This shell closes the top of a 62 g toy quadcopter's nose and holds down a tilting ball. Take x to the left, y to the tail and z up from the floor, with y = 0 midway between the rotor rows. It meets the lower body at z 27.5, and two 1.8 mm frame tabs under that plane at x ±10.9, y −52. At x 0, y −29.9 the lower body has a screw hole under a round socket, which stands 1.3 mm above the joint and is 2.76 mm wide at its foot; it grips a 2.8 mm boss and so keeps the shell on until the screws are in. A rear cover meets it at y −13.4 across the back and y −23.6 on the flanks below z 39.3, with a lip under its edge.

The ball is 23 mm across, with flats at x ±8, and turns about y −52.2, z 27.5. Its 3 mm pins end at x ±9.1; the left one wears a 1 mm O-ring for friction. A 2.2 mm stop pin on the right, 6.6 mm from the axis on its tail side, must stop 30° above the joint. Propellers 46 mm across turn about x ±36.5, y −35. It must survive 2 m falls; 200,000 are needed a year.

A nose-first fall brings 0.062 × 9.81 × 2 = 1.2 J, so I want a shell that gives and springs back: PP, injection moulded, with 0.7 mm walls. Scallops of 25.5 mm radius leave the blades 2.5 mm.

The cheeks carry the upper halves of the pin seats. The right one has a 1.6 mm radius, for free running. The left one has 2.32 mm against the O-ring's 2.5 mm, so closing the shell squeezes the ring by 0.18 mm. A notch in the right cheek ends at z 31.9, where the stop pin lands.

Three 2.8 mm bosses take 1.4 mm screws from below: one over each frame tab, so that the screw clamps the tab too, and one on the centreline at y −29.9. The side bosses are joined to the nearest wall. On each flank a rib with a 1.5 mm tongue reaches behind the lower body's wall and keeps the thin edges in line.

CAD program (CadQuery, mm):

```python
"""Canopy."""

from math import asin, cos, degrees, hypot, radians, tan
import cadquery as cq

WALL = 0.7  # covers, guards, pods, caps, hubs and ribs
BODY_WALL = 0.85  # lower body
DRAFT = 1.0
RIB_DRAFT = 0.6
PLAY = 0.1
SCREW_D = 1.4
SHELL_SCREW = 6
PILOT_D = 1.1
BOSS_D = 2.8
SEAT = 1.0

ROTOR_X, ROTOR_Y = 36.5, -35  # the front rotors
OPENING_R = 25.5
TAB_T = 1.8
HALF_W, NOSE_Y, TAIL_Y = 13.3, -60.8, 48.5
CHEEK_Y, CHEEK_TIP_X, CHEEK_R, CHEEK_TIP_R = -56.3, 9.3, 3, 1.8
RECESS_X, RECESS_Y, RECESS_R = 8.2, -37.2, 3.5
ROOF = [(-63, 11.2, 27.9, 23.5), (-57, 11.2, 33.3, 29), (-51, 11.1, 37.8, 32.5), (-44, 11, 41.7, 35.5), (-35, 10.8, 44.8, 38), (-25, 10.5, 46.7, 40),
        (-13.5, 10.2, 47.5, 40.8), (1, 9.5, 47.2, 40.8), (19, 8.4, 45.3, 39.8), (33, 7.5, 43.3, 38.4), (50, 6.5, 40.2, 36.4)]
CROWN, LEDGE = 0.7, 0.25
SEAM, SEAM_GAP = [(-13.4, 55), (-13.4, 42.2), (-15.6, 39.6), (-23.6, 39.3), (-23.6, 20)], 0.3  # between canopy and top cover (y, z)
NOSE_SPLIT, MID_SPLIT = 27.5, 27.6 + TAB_T
LAP_Y, LAP_T, LAP_DEPTH, LAP_H = -29.5, 0.8, 1.8, 1.5  # pair of ribs that reach across the joint
SHELL_SCREWS = [(10.9, -52, 25.7), (-10.9, -52, 25.7), (0, -29.9, NOSE_SPLIT)]
BALL_Y = -52.2
BALL_FLAT = 8.0
PIN_D = 3
PIN_END = 9.1
TILT_RANGE = 60
STOP_R = 6.6
STOP_D = 2.2
RING_CORD = 1
RING_SQUEEZE = 0.18

HULL = [(HALF_W, TAIL_Y, 0), (-HALF_W, TAIL_Y, 0), (-HALF_W, CHEEK_Y, CHEEK_R),
        (-CHEEK_TIP_X, NOSE_Y, CHEEK_TIP_R), (CHEEK_TIP_X, NOSE_Y, CHEEK_TIP_R), (HALF_W, CHEEK_Y, CHEEK_R)]


def lean(height, angle=DRAFT):
    """How far a drafted face moves in over that height."""
    return height * tan(radians(angle))


def outline(corners, inset, z):
    """A wire through the corners (x, y, radius), which run anticlockwise, moved in by inset."""
    points = [cq.Vector(x, y, z) for x, y, _ in corners]
    moved = []
    for before, here, after in zip(points[-1:] + points[:-1], points, points[1:] + points[:1]):
        d, e = (here - before).normalized(), (after - here).normalized()
        a, b = cq.Vector(-d.y, d.x, 0), cq.Vector(-e.y, e.x, 0)
        moved.append(here + (a + b) * (inset / (1 + a.dot(b))))
    wire = cq.Wire.makePolygon(moved, close=True)
    for (_, _, radius), point in zip(corners, moved):
        if radius:
            vertex = min(wire.Vertices(), key=lambda v: (v.Center() - point).Length)
            wire = wire.fillet2D(radius - inset, [vertex])
    return wire


def prism(corners, z0, z1, inset=0.0, draft=DRAFT, at=None):
    """A drafted prism that narrows upward (downward if draft is negative) and has the outline's size at height at."""
    at = z0 if at is None else at
    return cq.Solid.makeLoft([outline(corners, inset + lean(z - at, draft), z) for z in (z0, z1)], True)


def rectangle(x0, x1, y0, y1, radius=0):
    (x0, x1), (y0, y1) = sorted((x0, x1)), sorted((y0, y1))
    return [(x0, y0, radius), (x1, y0, radius), (x1, y1, radius), (x0, y1, radius)]


def block(x0, x1, y0, y1, z0, z1, draft=0.0, at=None):
    return prism(rectangle(x0, x1, y0, y1), z0, z1, 0, draft, at)


def post(x, y, d, z0, z1, draft=RIB_DRAFT, at=None):
    """A round boss or hole, d across at height at, that narrows upward (downward if draft is negative)."""
    at = z0 if at is None else at
    return cq.Solid.makeCone(d / 2 - lean(z0 - at, draft), d / 2 - lean(z1 - at, draft), z1 - z0, cq.Vector(x, y, z0), cq.Vector(0, 0, 1))


def pilot(x, y, z, depth):
    """The hole for a tapping screw that enters at z and goes up, with its lead-in."""
    return (
        cq.Workplane("XZ", origin=(x, y, z))
        .polyline([(0, 0), (SCREW_D / 2 + 0.05, 0), (PILOT_D / 2, 0.3), (PILOT_D / 2 - lean(depth, RIB_DRAFT), depth), (0, depth)])
        .close()
        .revolve(360, (0, 0, 0), (0, 1, 0))
    )


def roof(inset):
    """All that lies under the arched back and its sloping flanks."""
    sections = []
    for k, (y, x, z, knee) in enumerate(ROOF):
        before, after = ROOF[max(k - 1, 0)], ROOF[min(k + 1, len(ROOF) - 1)]
        rise, flank = (after[2] - before[2]) / (after[0] - before[0]), (z - knee) / (HALF_W - x)
        top, drop = z - inset * hypot(1, rise), inset * hypot(1, flank, rise)
        edge = x - (drop - (z - top)) / flank - (0 if inset else LEDGE)
        out = (HALF_W + 1, knee - flank - drop)
        side = [(edge, top)] + ([] if inset else [(edge + LEDGE / 5, top - LEDGE), (x + LEDGE / flank, top - LEDGE)]) + [out, (out[0], 15)]
        sections.append(
            cq.Workplane("XZ", origin=(0, y, 0))
            .polyline(side + [(-u, v) for u, v in reversed(side)])
            .threePointArc((0, top + CROWN), (edge, top))
            .wire()
            .val()
        )
    return cq.Solid.makeLoft(sections)


def upper_skin(inset=0.0):
    skin = cq.Workplane(obj=prism(HULL, 22 - inset, 52, inset, DRAFT, MID_SPLIT)).intersect(cq.Workplane(obj=roof(inset)))
    # the scallops for the propellers and the recess for the ball
    for x in (ROTOR_X, -ROTOR_X):
        skin = skin.cut(cq.Workplane(obj=post(x, ROTOR_Y, 2 * (OPENING_R + inset), -2, 52, -DRAFT, MID_SPLIT)))
    recess = prism(rectangle(-RECESS_X, RECESS_X, NOSE_Y - 10, RECESS_Y, RECESS_R), 10, 52, -inset, -RIB_DRAFT, NOSE_SPLIT)
    return skin.cut(cq.Workplane(obj=recess))


def canopy_side(gap=0.0):
    """All that lies on the canopy's side of its seam."""
    seam = [(y + gap + lean(z - 40, 3), z - gap) for y, z in SEAM]
    return cq.Workplane("YZ").polyline([(-90, seam[0][1]), *seam, (-90, seam[-1][1])]).close().extrude(60, both=True)


def stop_notch():
    """The notch in the right cheek, whose end stops the ball's stop pin."""
    angle, half = radians(TILT_RANGE / 2), STOP_D / 2
    end_y, z = BALL_Y + STOP_R * cos(angle), NOSE_SPLIT + STOP_R * cos(radians(90) - angle) + half
    return cq.Workplane(obj=block(-BALL_FLAT, -PIN_END - 0.4, end_y - half - 0.2, BALL_Y + STOP_R + half + 0.2, NOSE_SPLIT - 1, z, DRAFT, z))


def lap_ribs():
    """The ribs, and their tongues, which reach behind the other shell's wall."""
    turn = asin((ROTOR_Y - LAP_Y) / OPENING_R)
    x = ROTOR_X - OPENING_R * cos(turn)
    at = cq.Location((x, LAP_Y, 0), (0, 0, 1), degrees(turn)) * cq.Location((0, (LAP_T + PLAY) / 2, 0))
    face, tip = lean(NOSE_SPLIT - MID_SPLIT) - BODY_WALL - PLAY, NOSE_SPLIT - LAP_H
    rib = block(-LAP_DEPTH, 0, -LAP_T / 2, LAP_T / 2, NOSE_SPLIT, NOSE_SPLIT + 32, -RIB_DRAFT)
    tongue = (
        cq.Workplane("XZ")
        .polyline([(-LAP_DEPTH, NOSE_SPLIT), (face, NOSE_SPLIT), (face, tip + 0.6), (face - 0.5, tip), (-LAP_DEPTH, tip)])
        .close()
        .extrude(LAP_T / 2, both=True)
        .val()
    )
    return [cq.Workplane(obj=shape.moved(at)).mirror("YZ", union=True) for shape in (rib, tongue)]


# all screws but the middle one stand on a frame's tab
ends, half = [(x, y, z + (TAB_T if x else 0)) for x, y, z in SHELL_SCREWS], BOSS_D / 2
bosses, tongues = lap_ribs()
for x, y, z in ends:
    bosses = bosses.union(cq.Workplane(obj=post(x, y, BOSS_D, z, 51, -RIB_DRAFT)))
    # those at the sides are joined fully to the nearest wall
    if x:
        bosses = bosses.union(cq.Workplane(obj=block(x * 0.7, x * 1.4, y - half + PLAY, y + half - PLAY, z, 51, -RIB_DRAFT)))
bosses = bosses.intersect(upper_skin(WALL / 2))

# the hollow back, down to the joint with the lower body
canopy = (
    upper_skin()
    .cut(upper_skin(WALL))
    .intersect(canopy_side(-SEAM_GAP / 2))
    .cut(cq.Workplane().box(120, 180, 30).translate((0, 0, NOSE_SPLIT - 15)))
    .union(bosses)
    .union(tongues)
)
for x, y, z in ends:
    canopy = canopy.cut(pilot(x, y, z, SHELL_SCREW - SEAT - (TAB_T if x else 0) + 0.7))

# the seats of the ball's pins in the cheeks; the left one squeezes the friction ring
for side, radius in ((1, PIN_D / 2 + RING_CORD - RING_SQUEEZE), (-1, PIN_D / 2 + PLAY)):
    canopy = canopy.cut(cq.Workplane("YZ", origin=(0, BALL_Y, NOSE_SPLIT)).circle(radius).extrude(side * (PIN_END + PLAY)))

result = canopy.cut(stop_notch())
```
